Four spring posts carry the floating cover of a robotic mower, and in each this part rises 6 mm when the cover is lifted, taking a magnet away from a sensor. Taking z = 0 at the underside of a fixed guide plate, it slides in a blind well 20 mm across and 20 mm deep below and in a 12.3 mm bore, 10 mm long, above; a coil spring (17 mm outside, 1 mm wire) pushes its foot down from the plate, a close-wound spring (15 mm outside, 2.5 mm wire) must be held on its top from z 13, and a 6 x 3 mm magnet belongs at z -19 to -16. It must stop against the plate under a pull of 100 N, runs without grease, and is needed 80,000 times a year.

It slides dry on plastic and must never stick, which points to moulded acetal.

- **Foot:** 19.2 mm across and 2.5 mm thick. It takes the coil spring and is guided by the 20 mm well with 0.4 mm all round.
- **Stop:** the stem is about 14 mm thick up to 6 mm below the plate, then steps down to 12.1 mm. The step meets the plate after 6 mm, on a ring of 33 mm²: 100 / 33 = 3 MPa.
- **Top:** a spigot 7.5 mm long fills the bending spring's 10 mm bore. One rib, 0.22 mm high, winds one and a half turns up it at 2.5 mm a turn and locks the spring. Flat rings of that height could not: the furrow between the coils climbs 2.5 mm a turn, so each ring, 10.5 mm across, would cross the wire and be 0.5 mm too big for the bore. At that diameter the furrow is 1 mm wide, and the rib's crest 0.4 mm. The rib takes the pull on about 10 mm²: 100 / 10 = 10 MPa. It is right-handed, so the spring's designer is asked for a right-hand spring. The spring is screwed on down to the shoulder. This is done with the foot held, before the part goes into its well, where it would turn with the spring; the coil spring and the plate must already be on the stem, as the bending spring does not pass the plate's bore.
- **Core:** one bore from the top evens the walls and ends in the magnet's seat. The seat is slightly tight, with a small ring above the magnet and 1 mm of floor beneath.

The model, in build123d:

```python
"""Post plunger. It rises against its spring when the shell is lifted, until its step meets the cap; its magnet then leaves the sensor."""

import math
from build123d import *

GRIP = 0.08
SHELL_RISE = 6
BUSH_RING = 0.15
SPIGOT_RIB = 0.25
POST_FLEX = 28
POST_WELL = 20


def outline(points, radius=0, grow=0, plane=Plane.XY):
    """A sketch of straights and corner radii, grown outward by grow. A point's third number is its own radius."""
    area = sum(a[0] * b[1] - a[1] * b[0] for a, b in zip(points, [*points[1:], points[0]]))
    points, ends = list(points if area > 0 else reversed(points)), []
    for before, point, after in zip([points[-1], *points], points, [*points[1:], points[0]]):
        here = Vector(point[:2])
        come, go = (here - Vector(before[:2])).normalized(), (Vector(after[:2]) - here).normalized()
        turn = math.atan2(come.cross(go).Z, come.dot(go))
        out = Vector(come.Y + go.Y, -come.X - go.X).normalized()
        here += out * grow / math.cos(turn / 2)
        r = point[2] if len(point) > 2 else radius
        if r and abs(turn) > 1e-3:
            r = max(r + grow * math.copysign(1, turn), 0.3)
            reach = r * math.tan(abs(turn) / 2)
            ends.append((here - come * reach, here - out * math.copysign(r / math.cos(turn / 2) - r, turn), here + go * reach))
        else:
            ends.append((here,))
    with BuildSketch() as sketch:
        with BuildLine():
            for corner, following in zip(ends, [*ends[1:], ends[0]]):
                if len(corner) == 3:
                    ThreePointArc(*corner)
                Line(corner[-1], following[0])
        make_face()
    return plane * sketch.face()


def profile(points, radius=0):
    """A half section (r, z) to revolve about z."""
    return outline(points, radius, plane=Plane.XZ)


def bead(r, z, out, way=1):
    """The points of a low ring on a round face of radius r, in the order in which z rises (way 1) or falls."""
    return [(r, z - way * 0.7), (r + out, z - way * 0.2), (r + out, z + way * 0.2), (r, z + way * 0.7)]


def turned(points, radius=0):
    with BuildPart() as piece:
        revolve(profile(points, radius), Axis.Z)
    return piece.part


BENDING_SPRING, SPIGOT = (15, 2.5, 30), 7.5  # outside, wire, length; each end sits on a spigot so long
BENDING_Z = POST_FLEX - BENDING_SPRING[2] / 2


def spigot(shoulder, way):
    """From its shoulder to its tip."""
    outside, wire, _ = BENDING_SPRING
    r = outside / 2 - wire + 0.03
    return [(r + 0.3, shoulder), (r, shoulder + way * 0.8), (r, shoulder + way * (SPIGOT - 0.8)), (r - 0.6, shoulder + way * SPIGOT)]


def spigot_rib(shoulder, turns=1.5):
    """A right-hand rib for the furrow between the spring's coils. Its root is sunk 0.1 into the spigot."""
    outside, wire, _ = BENDING_SPRING
    r = outside / 2 - wire
    section = profile(bead(r - 0.07, 0, SPIGOT_RIB + 0.07))
    helix = Wire([Edge.make_helix(wire, turns * wire, r)])
    return Location((0, 0, shoulder + 2), 90) * Solid.sweep(section, helix, is_frenet=True)


z, tip, r = -POST_WELL, BENDING_Z + SPIGOT, (6 - GRIP) / 2

with BuildPart() as plunger:
    add(turned([(0, z), (9.6, z), (9.6, z + 2.5), (7.1, z + 2.5), (6.95, -SHELL_RISE), (6.05, -SHELL_RISE), (5.87, BENDING_Z), *spigot(BENDING_Z, 1),
                (3.4, tip), (3.05, z + 6), *bead(r, z + 4.6, -BUSH_RING, -1), (r, z + 1.3), (r - 0.2, z + 1), (0, z + 1)]))
    add(spigot_rib(BENDING_Z), clean=False)

result = plunger.part
```
